A robot's head is made of two formed plastic shells, a face and a rear shell, that meet in an upright plane. The rear shell must come off for service; the face stays. This part joins them in the upper left quarter, from the crown to the widest line. At the parting the face's inside is 199 mm from the middle at its widest and 134 mm above that line at the crown; the rear shell's is 197 and 132 mm. One M4 screw comes through a 5 mm hole in the rear shell, square to its surface, 10 mm behind the parting and 25 degrees from the crown. The rear shell weighs about 1 kg and may be pushed with 50 N. Formed shells vary by some tenths of a millimetre. 200 a year.

The lip must follow two slightly different curved shells and hold a thread, so I print it in PA12.

Its front 14 mm is bonded inside the face, with 0.15 mm for glue. From there a 3 mm thick tongue reaches 18 mm behind the parting, and the rear shell slides over it with 0.6 mm of play for the spread of formed parts. The tongue takes a push on the shell, so the screw mainly has to keep the shell from sliding off.

ABS of about 3 mm is too thin to hold a thread that is opened for service. The lip has a boss for it, 12 mm across and 9 mm deep, with a 5 mm hole for a brass M4 insert. Its top is 0.3 mm under the shell, so the screw draws the shell down on it. Each end stops 0.4 mm short of its quarter's limit, so neighbouring quarters can't jam.

The model, in FreeCAD:

```python
"""Left upper head lip. It is drawn in its place on the robot, which stands on z = 0 and faces -y, with its left at +x and its middle at x = 0."""

import FreeCAD as App
import Part
from FreeCAD import Vector
import math

seam = 0.8  # gap between two quarters of the lip
bond = 0.15  # glue line
butt = 0.2  # how far a half shell stops short of its parting
head_y, head_z = -34, 1255  # parting of the head, and its widest line
head_full, head_taper = (3.1, 4.2), 0.035
face_rows = [(-14, 200, 1391, 1122, 0), (-34, 199, 1389, 1123, 0), (-72, 196, 1383, 1125, 0.05), (-108, 190, 1369, 1127, 0.12),
             (-132, 177, 1345, 1131, 0.19), (-148, 151, 1304, 1138, 0.23), (-158, 108, 1256, 1149, 0.24), (-163, 52, 1213, 1166, 0.24),
             (-164, 2, 1187, 1184, 0.24)]
skull_rows = [(-54, 198, 1389, 1123, 0), (-34, 197, 1387, 1124, 0), (35, 191, 1378, 1128, 0), (85, 176, 1360, 1136, 0),
              (112, 156, 1339, 1149, 0), (124, 130, 1317, 1167, 0), (126, 105, 1298, 1183, 0)]
lip_ys, lip_t, lip_play, lip_notch = (-48, -16), 3, 0.6, 45
skull_screw_y = -24
skull_screw_angles = (25, 120)
skull_boss = (12, 9)


def space(x=(-999, 999), y=(-999, 999), z=(-999, 1999)):
    """The room between given limits."""
    return Part.makeBox(x[1] - x[0], y[1] - y[0], z[1] - z[0], Vector(x[0], y[0], z[0]))


BACK = Vector(0, 1, 0)


def sums(steps):
    """The running sums of the steps, from 0."""
    run = [0]
    for step in steps:
        run.append(run[-1] + step)
    return run


def smooth(rows, count):
    """Rows at even steps, on curves that pass through the given rows and never overshoot them."""
    steps = [math.dist(a[:4], b[:4]) for a, b in zip(rows, rows[1:])]
    rates = [[(v - u) / h for u, v in zip(a, b)] for a, b, h in zip(rows, rows[1:], steps)]
    slopes = [rates[0], *([2 * p * q / (p + q) if p * q > 0 else 0 for p, q in zip(a, b)] for a, b in zip(rates, rates[1:])), rates[-1]]
    run, out = sums(steps), []
    for i in range(count):
        s = run[-1] * i / (count - 1)
        k = min(sum(r <= s for r in run) - 1, len(steps) - 1)
        t, h = (s - run[k]) / steps[k], steps[k]
        out.append([(1 + 2 * t) * (1 - t) ** 2 * a + t * (1 - t) ** 2 * h * p + t * t * (3 - 2 * t) * b + t * t * (t - 1) * h * q
                    for a, b, p, q in zip(rows[k], rows[k + 1], slopes[k], slopes[k + 1])])
    return out


def along(line, run, s):
    """The point of a fine polyline at which the measure run reaches s."""
    k = max(min(sum(r <= s for r in run) - 1, len(line) - 2), 0)
    return line[k] + (line[k + 1] - line[k]) * ((s - run[k]) / (run[k + 1] - run[k]))


def spaced(line, count):
    """Points at even steps along a fine polyline."""
    run = sums((b - a).Length for a, b in zip(line, line[1:]))
    return [along(line, run, run[-1] * k / (count - 1)) for k in range(count)]


def grown(net, depth, ends):
    """A net of sections moved outward along its normals. Its first and last section stay in their planes, whose normals are ends."""
    def slope(line, i):
        if i in (0, len(line) - 1):
            way = 1 if i == 0 else -1
            return (line[i + way] * 4 - line[i] * 3 - line[i + 2 * way]) * way
        return line[i + 1] - line[i - 1]
    columns, out = list(zip(*net)), []
    for k, row in enumerate(net):
        moves = [slope(row, j).cross(slope(columns[j], k)).normalize() * depth for j in range(len(row))]
        end = ends[k > 0] if k in (0, len(net) - 1) else None
        if end is not None:
            moves = [m - end * m.dot(end) for m in moves]
        out.append([p + m for p, m in zip(row, moves)])
    return out


def spline(points):
    curve = Part.BSplineCurve()
    curve.interpolate(Points=points, Parameters=[float(i) for i in range(len(points))])
    return curve.toShape()


def across(half):
    """A half section that starts at x = 0, and its mirror image: two edges that meet at the centre crease."""
    half = [Vector(0, half[0].y, half[0].z), *half[1:]]
    return [spline([Vector(-p.x, p.y, p.z) for p in half[::-1]]), spline(half)]


def head_body(front, depth):
    """The face or the back of the head as a solid, lofted through rings from the parting to the nose or the flat back."""
    rows, net = face_rows if front else skull_rows, []
    for y, half, top, low, sweep in smooth(rows, 30 if front else 20):
        mid, high, ring = (top + low) / 2, (top - low) / 2, []
        for t in (math.pi * k / 240 for k in range(241)):
            power = 2 / head_full[t > math.pi / 2]
            z = mid + high * math.copysign(abs(math.cos(t)) ** power, math.cos(t))
            x = half * abs(math.sin(t)) ** power * (1 - head_taper * (z - head_z) / 100)
            ring.append(Vector(x, y + sweep * x * (1 + x / rows[0][1]) / 2, z))
        net.append(spaced(ring, 19)[::-1] if front else spaced(ring, 19))
    net = grown(net, depth, (BACK, None))
    net[-1] = [Vector(p.x, rows[-1][0] + (-depth if front else depth), p.z) for p in net[-1]]
    wires = [Part.Wire(across([*ring[:-1], Vector(0, ring[-1].y, ring[-1].z)])) for ring in net]
    return Part.makeLoft(wires, True, False, False, 8)


def skull_places():
    """The screws' places on the inside of the rear head shell, each a point and the normal pointing out: upper left and right, then lower left and right."""
    body, middle, places = head_body(False, 0), Vector(0, skull_screw_y, head_z), []
    for angle in skull_screw_angles:
        a = math.radians(angle)
        ray = Part.makeLine(middle, middle + Vector(math.sin(a), 0, math.cos(a)) * 999)
        point = max((v.Point for v in ray.common(body).Vertexes), key=lambda p: p.x)
        face = min(body.Faces, key=lambda f: f.distToShape(Part.Vertex(point))[0])
        normal = face.normalAt(*face.Surface.parameter(point))
        places += [(Vector(s * point.x, point.y, point.z), Vector(s * normal.x, normal.y, normal.z)) for s in (1, -1)]
    return places


skull_boss_top = -0.3


def head_lip(upper):
    """A quarter of the lip: bonded into the face, it reaches under the rear shell and takes one of its screws"""
    x, z = ((seam / 2, 999), (head_z + seam / 2, 1999)) if upper else ((lip_notch, 999), (0, head_z - seam / 2))
    point, normal = skull_places()[0 if upper else 2]
    seat = point + normal * skull_boss_top
    boss = Part.makeCylinder(skull_boss[0] / 2, skull_boss[1], seat, normal * -1)
    boss = boss.common(head_body(False, -bond))
    lip = head_body(True, -bond).common(space(x, (lip_ys[0], head_y - butt), z))
    lip = lip.fuse(head_body(False, -lip_play).common(space(x, (head_y - 1, lip_ys[1]), z))).removeSplitter()
    lip = lip.cut(head_body(False, -lip_play - lip_t))
    lip = lip.fuse(boss).removeSplitter()
    lip = lip.cut(Part.makeCylinder(2.5, skull_boss[1], seat, normal * -1))  # heat-set insert M4
    return lip.removeSplitter()


result = head_lip(True)
Part.show(result)
```
